This skin closes the nose of a patrol robot, 120 a year, with little money for tools. Positions are (right of centre seen from the front, height above ground); depths count from the steel wall behind.

- Wall: M5 at (0 and ±170, 378), on 4 mm spacers.
- Steel lugs at depth 73: M5 at (±94, 167). They take a 1,000 N push on the bumper.
- Bumper: M5 at (±150, 148), lead at (60, 148).
- Lidar: 62 across, front at depth 77, (0, 245).
- Lifting eye: ring 45 high at (0, 318), slung from above; the cover passes over it.
- M18 sensors: (±198, 192), (−66, 250), (−66, 205). Slanted sensors: 34 mm view at (±195, 268).
- Speaker, 53 mm screw square: (135, 245). Air filter, 80 mm, changed from outside: (−138, 226). A rubber cap for a 90 mm hole shuts the way to it; its tether sits in a 5 mm hole, 20 mm from the edge.
- Steel arms, from height 143 to 146, and leads at height 148 leave sideways.
- Fenders at ±244, hood above 398.
- Rain, sun to 65 °C.

A deep, rounded skin at 120 a year suits vacuum forming over one raised tool; an injection mould would never pay back. I use ASA, which stands sun, in 5 mm sheet: the skin has about 1.55 times the area of the flat sheet that it covers, so it thins to about 3 mm. The sides lean 8° so that the cover leaves the tool.

Its face stands 76 mm from the wall. The inside then meets the lugs at 73 mm, and the lidar looks out 1 mm proud through a 64 mm hole.

The lifting eye gets a well, 130 mm wide at the back and open to the front and top, so a sling can rise. Its floor falls 4 mm outward to shed rain, and a 48 mm hole clears the ring by 1.5 mm. A 90 mm hatch gives a hand the filter.

The room behind gets wet, so ten 11 mm holes in the underside drain and air it. Notches 16 mm high in both sides pass the arms and leads. All openings are cut after forming.

The two outer wall screws need room to move. From 20 to 65 °C ASA outgrows steel by about 0.083 mm per metre and degree, which is 0.6 mm over the 170 mm from the middle screw, and a 5.5 mm hole would leave an M5 only 0.25 mm each way. Both holes are 6.6 mm, which leaves 0.8 mm; the middle one is 5.5 mm and places the cover.

The part in CadQuery (millimetres):

```python
"""Front cover. X runs to the right seen from the front, Y is the height above ground, and Z runs outward from the robot's middle: the steel wall lies at Z = 422."""

import math
import cadquery as cq

NOSE_WALL = 3
NOSE_FLANGE = 3.3
HOOD_Z = 398
BODY_IN = 244
WAIST_X = 425
EDGE_Z = 148
LUG_Z = 167
COVER_LUG_Y = 94
NOTCH_Y, NOTCH_W = 218, 16  # in the cover's sides, for the steel arms and the leads
NOSE_X, NOSE_Y, NOSE_Z, NOSE_RISE, NOSE_EDGE_R = 498, 241, 114, 11, 10
NOSE = [(NOSE_X, NOSE_Z + NOSE_RISE, 10), (NOSE_X, 298, 16), (453, 352, 18)]  # side profile
NOSE_TOP, NOSE_DRAFT = 356, 8
COVER_SCREWS = [(x, 378) for x in (-170, 0, 170)]
EDGE_SCREWS, EDGE_LEAD = [(x, EDGE_Z) for x in (-150, 150)], (60, EDGE_Z)
SONARS = [(x, 192) for x in (-198, 198)]
VENT_X, VENTS, VENT_D = 462, [(s * x, 0) for s in (-1, 1) for x in range(60, 141, 20)], 11  # in the underside
DROPS = [(x, 268) for x in (-195, 195)]
POD_WINDOW_D = 34
EYE_AT = (0, 318)
EYE_WINDOW_D = 48
EYE_WELL_W, EYE_WELL_Z, EYE_WELL_FALL = 130, 289, 4  # at its back; the floor falls outward
LIDAR_AT, LIDAR_D = (0, 245), 62
SPEAKER_AT, SPEAKER_PITCH = (135, 245), 53
MIC_AT = (-66, 250)
GAS_AT = (-66, 205)
HATCH_D = 90
HATCH_TURN = -35
TETHER_L = 20
TETHER_D = 5
SENSOR_D = 18  # M18 x 1 barrels
FOAM_SET = 4
FRAME_X = 422
FRAME_Z = 111
FLANGE_X = FRAME_X + FOAM_SET
COVER_X = FLANGE_X + NOSE_FLANGE
FAN_AT = (-138, 226)
CLEAR = {3: 3.4, 4: 4.5, 5: 5.5, 6: 6.6, 8: 9, 10: 11}


def tan(degrees):
    return math.tan(math.radians(degrees))


def polar(r, degrees):
    return r * math.cos(math.radians(degrees)), r * math.sin(math.radians(degrees))


def ring_of(d, count, start=0):
    """Evenly spaced points on a circle."""
    return [polar(d / 2, start + k * 360 / count) for k in range(count)]


def grid_of(dx, dy, at=(0, 0)):
    """The four corners of a hole pattern."""
    return [(at[0] + i * dx / 2, at[1] + j * dy / 2) for i in (-1, 1) for j in (-1, 1)]


def level(z):
    return cq.Plane((0, 0, z), (1, 0, 0), (0, 0, 1))


def inset_profile(plane, points, by):
    """A closed outline on a plane, moved in by a wall."""
    profile = cq.Workplane(plane).polyline(points).close()
    return profile.offset2D(-by) if by else profile


def well_section(z, wall):
    """The eye well's outline at a height, wall outside its skin; its top lies clear of the nose."""
    depth = NOSE_X - COVER_X
    share = (z - COVER_X) / depth
    floor_slant, side_slant = math.hypot(1, EYE_WELL_FALL / depth), math.hypot(1, 8 / depth)
    u = EYE_WELL_W / 2 + 8 * share + wall * side_slant
    low = EYE_WELL_Z - EYE_WELL_FALL * share - wall * floor_slant
    top = HOOD_Z + 8 * share + wall * side_slant
    r = 12 + 4 * share + wall * (floor_slant + side_slant) / 2
    return (
        cq.Workplane(level(z))
        .moveTo(-u, top)
        .lineTo(-u, low + r)
        .tangentArcPoint((-u + r, low), relative=False)
        .lineTo(u - r, low)
        .tangentArcPoint((u, low + r), relative=False)
        .lineTo(u, top)
        .close()
        .val()
    )


def nose_form(wall):
    """An end cover as a solid on its flange: X across the robot, Y up, Z outward."""
    root = WAIST_X - 10
    back = FLANGE_X if wall else COVER_X

    well = cq.Solid.makeLoft([well_section(z, wall) for z in (root, NOSE_X + 5)], True)

    side = [(root, NOSE_Z), *[(z, y) for z, y, r in NOSE], (root, NOSE_TOP)]
    bulge = inset_profile("ZY", side, wall).extrude(2 * NOSE_Y, both=True)
    for z, y, r in NOSE:
        bulge = bulge.edges(cq.selectors.NearestToPointSelector((0, y, z))).fillet(r - wall)
    tip = NOSE_Y - 100 * tan(NOSE_DRAFT)
    plan = [(NOSE_Y, root), (tip, root + 100), (-tip, root + 100), (-NOSE_Y, root)]
    bulge = bulge.intersect(inset_profile("XZ", plan, wall).extrude(-HOOD_Z))
    bulge = (
        bulge.edges()
        .filter(lambda e: e.Center().z > root + 5 and e.Length() < NOSE_Y)
        .fillet(NOSE_EDGE_R - 1 - wall)
    )

    def on_rim(edge):
        """Whether an edge is on the well's rim, outward of its floor and corners."""
        c = edge.Center()
        return abs(c.x) < EYE_WELL_W / 2 + 15 and c.y + c.z > EYE_WELL_Z + NOSE_X - 20

    form = bulge.cut(cq.Workplane(obj=well)).edges().filter(on_rim).fillet(6 - wall)
    flange = (
        cq.Workplane("XY")
        .box(2 * (BODY_IN + 20), HOOD_Z - FRAME_Z + 40, back - root + 10, centered=False)
        .translate((-BODY_IN - 20, FRAME_Z - 20, root - 10))
    )
    return form.union(flange)


NOSE_FACE = level(NOSE_X)
NOSE_SLOPE = NOSE_RISE / (NOSE_X - WAIST_X + 10)
NOSE_UNDER = cq.Plane((0, NOSE_Z + NOSE_SLOPE * (VENT_X - WAIST_X + 10), VENT_X), (1, 0, 0), (0, -1, NOSE_SLOPE))
LUG_SCREWS = [(s * COVER_LUG_Y, LUG_Z) for s in (-1, 1)]
TETHER_X, TETHER_Y = polar(HATCH_D / 2 + TETHER_L, 90 + HATCH_TURN)  # from the hatch's middle
COVER_HOLES = [  # face, diameter, places
    (level(COVER_X), CLEAR[5], COVER_SCREWS[1:2]),
    (level(COVER_X), CLEAR[6], COVER_SCREWS[::2]),  # wide for M5: the cover grows in the sun
    (NOSE_FACE, CLEAR[5], EDGE_SCREWS),
    (NOSE_FACE, CLEAR[6], LUG_SCREWS),
    (NOSE_FACE, 8.5, [EDGE_LEAD]),
    (NOSE_FACE, SENSOR_D + 0.5, SONARS),
    (NOSE_FACE, POD_WINDOW_D, DROPS),
    (level(COVER_X), EYE_WINDOW_D, [EYE_AT]),
    (NOSE_FACE, HATCH_D, [FAN_AT]),
    (NOSE_FACE, TETHER_D, [(FAN_AT[0] + TETHER_X, FAN_AT[1] + TETHER_Y)]),
    (NOSE_UNDER, VENT_D, VENTS),
]
FRONT_HOLES = COVER_HOLES + [
    (NOSE_FACE, LIDAR_D + 2, [LIDAR_AT]),
    (NOSE_FACE, SENSOR_D + 0.5, [MIC_AT, GAS_AT]),
    (NOSE_FACE, CLEAR[3], grid_of(SPEAKER_PITCH, SPEAKER_PITCH, SPEAKER_AT)),
    (NOSE_FACE, 6, [(SPEAKER_AT[0] + x, SPEAKER_AT[1] + y) for x, y in [(0, 0), *ring_of(22, 6), *ring_of(44, 12)]]),
]

cover = nose_form(0).cut(nose_form(NOSE_WALL))
cover = cover.intersect(
    cq.Workplane("XY")
    .box(2 * BODY_IN - 3, HOOD_Z - FRAME_Z + 2, NOSE_X + 1 - FLANGE_X, centered=False)
    .translate((1.5 - BODY_IN, FRAME_Z - 2, FLANGE_X))
)
for plane, d, points in FRONT_HOLES:
    cover = cover.cut(
        cq.Workplane(plane).workplane(offset=1).pushPoints(points).circle(d / 2).extrude(-1 - 2 * NOSE_WALL)
    )

notch_end = BODY_IN + NOTCH_W
cover = cover.cut(
    cq.Workplane(level(FLANGE_X))
    .pushPoints([(s * (NOTCH_Y + notch_end) / 2, EDGE_Z) for s in (-1, 1)])
    .slot2D(notch_end - NOTCH_Y, NOTCH_W)
    .extrude(NOSE_X + 1 - FLANGE_X)
)

result = cover
```
